Needed: the gear that turns the crankshaft of a small toy gearbox and passes drive on to the wheel axle. Axial sizes start at the inside of the gearbox floor.

- It is pressed on a knurled 2 mm steel shaft, against a 2.9 mm collar that ends at 0.15 mm. The collar runs in a 3.05 mm hole in the floor.
- Input: a 10-tooth pinion, module 0.5, 20°, shifted +0.25, from 6.0 to 9.1 mm, at 11.95 mm centres. Reduction 3.8:1.
- Output: a 24-tooth gear, also shifted +0.25, from 6.2 to 9.4 mm, at 15.5 mm centres.
- A wheel of 9.83 mm outside radius turns on the pinion's axis from 3.5 to 6.0 mm. Do not touch it.
- The lid's inside is at 9.6 mm. This gear must hold the shaft endwise against the floor. An eccentric, pressed on the shaft outside the gearbox, holds it the other way against the floor's outer side, with 0.15 mm of play.
- Torque is 41 mN m running and 62 at most, in grease.
- Volume: 100,000 a year.

The ratio gives 38 teeth, and both partners are shifted by +0.25, so these are shifted by -0.25. They are 2.6 mm wide and lie within the length of both partners. At the worst torque the tooth force is 62 / 9.5 = 6.5 N, or about 14 MPa at the root, which is easy for moulded acetal.

The neighbouring wheel decides the hub. It leaves 11.95 - 9.83 = 2.12 mm from the shaft's centre, so the hub is 3.85 mm across at its end and only about 4 mm near the gear. It is 6.35 mm long and presses home on the collar. The ring outside the collar's hole faces the floor with 0.15 mm of play and takes the thrust.

That leaves the gear's front face idle, 0.5 mm clear of the lid, so the moulding gate can sit there. The same face is dished by 0.9 mm to even out the section. The 1.93 mm bore has a lead-in at each end.

The model, in CadQuery:

```python
"""Crank gear."""

import math
import cadquery as cq

DRAFT = 0.7
PLAY = 0.15
SHAFT_TIGHT = 1.93
MODULE = 0.5
WHEEL = 38
SHIFT = 0.25
BACKLASH = 0.1


def step(point, length, degrees):
    return (point[0] + length * math.cos(math.radians(degrees)), point[1] + length * math.sin(math.radians(degrees)))


CASE_Y = 6.8
CASE_WALL = 1.3
CRANK_GEAR_W = 2.6
GEAR_STEP = 3
FIRST_Y = 8.6
LAST_Y = FIRST_Y + 2 * GEAR_STEP
GEARS_FROM = CASE_Y + CASE_WALL + PLAY


def lean(depth, draft=DRAFT):
    return abs(depth) * math.tan(math.radians(draft))


def turned(profile):
    """A profile of (radius, z) points, revolved about z."""
    return cq.Workplane("XZ").polyline(profile).close().revolve(360, (0, 0, 0), (0, 1, 0))


def teeth(count, shift):
    """An involute outline of 20 degrees, with a tooth on +x."""
    pitch, angle = MODULE * count / 2, math.radians(20)
    base, root, tip = pitch * math.cos(angle), pitch - MODULE * (1.2 - shift), pitch + MODULE * (0.9 + shift)
    middle = (base + tip) / 2

    def involute(a):
        return math.tan(a) - a

    def half(r):
        thickness = MODULE * (math.pi / 2 + 2 * shift * math.tan(angle)) - BACKLASH / 2
        return math.degrees(thickness / (2 * pitch) + involute(angle) - involute(math.acos(min(base / r, 1))))

    def at(k, r, side):
        return step((0, 0), r, 360 * k / count + side * half(r))

    outline = cq.Workplane("XY").moveTo(*at(0, root, -1))
    for k in range(count):
        if k:
            outline = outline.lineTo(*at(k, root, -1))
        outline = (
            outline.lineTo(*at(k, base, -1))
            .threePointArc(at(k, middle, -1), at(k, tip, -1))
            .lineTo(*at(k, tip, 1))
            .threePointArc(at(k, middle, 1), at(k, base, 1))
            .lineTo(*at(k, root, 1))
        )
    return outline.close()


def bore(d, z0, z1):
    """A shaft's hole with a lead-in at each end."""
    return turned([(0, z0), (d / 2 + 0.2, z0), (d / 2, z0 + 0.3), (d / 2, z1 - 0.3), (d / 2 + 0.2, z1), (0, z1)])


def dished(z, outer, inner=2.6):
    """The recess that thins a wheel's web."""
    return turned([(inner, z + 0.1), (outer, z + 0.1), (outer - 0.1, z - 0.9), (inner + 0.1, z - 0.9)])


def make_crank_gear():
    """Its face carries the gate and stands clear of the lid: the hub and the eccentric take the thrust, on either side of the case's floor.
    z = 0 is the rear of the teeth, 6.5 mm from the inside of the floor, and z runs toward the lid."""
    hub = LAST_Y - GEARS_FROM
    boss = turned([(0, 0), (3.85 / 2 + lean(hub), 0), (3.85 / 2, -hub), (0, -hub)])
    return (
        teeth(WHEEL, -SHIFT)
        .extrude(CRANK_GEAR_W)
        .union(boss)
        .cut(dished(CRANK_GEAR_W, 7.4))
        .cut(bore(SHAFT_TIGHT, -hub, CRANK_GEAR_W))
    )


result = make_crank_gear()
```
